- This part lets a therapist set a hand plate at seven angles, from level to 90° down in steps of 15°, and locks it there.
- Datum: the hinge axis, x toward the fingers, z up, in the plane of the part.
- A steel arm, 4 thick, arrives from the inner side with a tenon at x = ±2, z = -34.5 to -25.5, to be joined for good. The tenon is 3 long.
- A plain bush, 10 outside, is pressed in on the axis.
- A hardened pin, 3 in diameter, comes from the hand plate at radius 19.5. With the plate level it stands 45° below the horizontal, toward the fingers. It stands 4 out of a hinge disc that lies 1 away, and turns with the plate.
- The pin's load is 426 N, along its circle.
- The hand plate's neck sweeps past. Stay within 30 of the axis, except in a strip 30 wide below it.
- Used indoors; 300 a year.

Locking a wrist's full push on a 3 mm pin calls for steel, and the arm it joins is steel too. I cut the disc by laser from 3 mm S235 and weld it to the tenon. Bore and pin holes are finished after welding, so that heat can't shift them.

Seven holes of 3.1 mm lie at radius 19.5, from 45° in front of the vertical to 45° behind it. The 0.1 mm of play lets the pin snap in and costs 0.3° at the plate. The pin presses with 426 / (3 x 3) = 47 MPa. Neighbouring holes leave 2 mm of metal between them.

The disc is 55 across, which leaves 6.4 mm outside the holes and stays clear of the neck. A tab 16 wide runs down to the tenon, with an open notch 4.2 x 9. The bore is 10 mm for the bush, and the rims are rounded by 0.5.

CAD program (build123d, mm):

```python
"""Index disc, on the yoke's steel arm, with the holes for the hand plate's pin.
Drawn flat, with its origin on the hinge axis: x is the brief's x, y is the brief's z, and z runs through the thickness, from the hinge disc's side toward the arm."""

import math
from build123d import *

BUSH_OD = 10  # housing bore
PLUNGER_PIN = 3  # pin diameter, hardened
DISC_D, DISC_T, DISC_EDGE = 55, 3, 0.5  # tumbling rounds the rims
INDEX_R, INDEX_STEP, INDEX_COUNT, INDEX_FIRST = 19.5, 15, 7, -45
INDEX_HOLE = PLUNGER_PIN + 0.1
INDEX_HOLES = [(INDEX_R * math.cos(a), INDEX_R * math.sin(a)) for a in (math.radians(INDEX_FIRST - k * INDEX_STEP) for k in range(INDEX_COUNT))]
YOKE_T = 4
YOKE_Z = -29
ARM_W = 11  # the arm's height; its lower edge is also the tenon's
DISC_TAB_W, TENON_W, TENON_PLAY = 16, 9, 0.2
ARM_LOW = YOKE_Z - ARM_W / 2
MIN = (Align.CENTER, Align.CENTER, Align.MIN)


def rounded_edges(corners, close):
    """Lines and tangent arcs through corners (u, v) or (u, v, radius)."""
    points = [Vector(c[0], c[1]) for c in corners]
    stops, edges = [], []
    for k, (here, corner) in enumerate(zip(points, corners)):
        if len(corner) < 3 or not corner[2] or not close and k in (0, len(points) - 1):
            stops.append((here, here))
            continue
        back, ahead = (points[k - 1] - here).normalized(), (points[(k + 1) % len(points)] - here).normalized()
        half, radius = math.radians(back.get_angle(ahead)) / 2, corner[2]
        start, end = (here + way * (radius / math.tan(half)) for way in (back, ahead))
        edges.append(Edge.make_three_point_arc(start, here + (back + ahead).normalized() * (radius / math.sin(half) - radius), end))
        stops.append((start, end))
    pairs = zip(stops, stops[1:] + stops[:1] * close)
    return edges + [Edge.make_line(a[1], b[0]) for a, b in pairs if (a[1] - b[0]).length > 1e-6]


def outline(corners):
    """A face inside a polygon with rounded corners."""
    face = Face(Wire(rounded_edges(corners, True))).clean()
    return face if face.normal_at().Z > 0 else -face


def disc_blank(edge):
    with BuildPart() as disc:
        Cylinder(DISC_D / 2, DISC_T, align=MIN)
        if edge:
            fillet(disc.edges().filter_by(GeomType.CIRCLE), edge)
    return disc.part


def yoke_disc(edge):
    """Flat. The yoke's arm is welded into the notch of its tab."""
    with BuildPart() as disc:
        add(disc_blank(edge))
        with BuildSketch():
            add(outline([(-DISC_TAB_W / 2, 0), (-DISC_TAB_W / 2, ARM_LOW, 1.5), (DISC_TAB_W / 2, ARM_LOW, 1.5), (DISC_TAB_W / 2, 0)]))
        extrude(amount=DISC_T)
        with Locations((0, ARM_LOW + TENON_W / 2)):
            Box(YOKE_T + TENON_PLAY, TENON_W, DISC_T, align=MIN, mode=Mode.SUBTRACT)
        Hole(BUSH_OD / 2)
    return disc.part


edge = DISC_EDGE

with BuildPart() as disc:
    add(yoke_disc(edge))
    with Locations(*INDEX_HOLES):
        Hole(INDEX_HOLE / 2)

result = disc.part
```
